- Seals a screw-on paint cup to its lid on a spray gun. The cup is under air pressure: 3.5 bar, proof 5.25.
- Cup rim: 1.5 mm wide, Ø61 to Ø64. Screwed on by hand, it ends about 1.4 mm short of the lid's seat; nothing solid stops it there.
- Lid: a flat seat in a Ø67.4 recess, with a Ø56.6 opening inside it. The thread just below the recess has a Ø64.5 bore, and the part has to pass through it.
- It must stay in the lid when the cup is off and upside down over a bucket.
- The rim turns against it several times a day. Paint and thinners wet it.
- Yearly need: 20,000, and it will be a common spare.

The rim is narrow, it turns, and only the user's hand sets how far it goes, so the seal has to be soft and thick enough to take up the differences. A 2 mm sheet closed to 1.4 mm is squeezed by 30%.

Dense closed-cell polyethylene foam should stand thinners and does not soak up paint. A die cuts it flat from sheet, which also keeps spares cheap.

The ring is 67.1 mm outside. That is wider than the 64.5 mm thread, so it is folded to go in and then stays in its recess. Its bore is 57 mm, just clear of the lid's opening. The band is about 5 mm wide, so the rim lands well inside both edges and the ring is stiff enough to handle.

Whether the foam bears strong thinners and keeps its seal at 5.25 bar has to be tested.

The model, in FreeCAD:

```python
"""Gasket."""

import FreeCAD as App
import Part
from FreeCAD import Vector

cup_neck = 64
ridge_h = 1.3
ridge_play = 0.25
gasket_bore = 56
gasket_t = 2


def flat_ring(bore, outside, thickness):
    disc = Part.makeCylinder(outside / 2, thickness)
    return disc.cut(Part.makeCylinder(bore / 2, thickness))


lid_bore = cup_neck + 2 * ridge_play
lid_major = lid_bore + 2 * ridge_h
gasket = (gasket_bore + 1, lid_major, gasket_t)

result = flat_ring(*gasket)
Part.show(result)
```
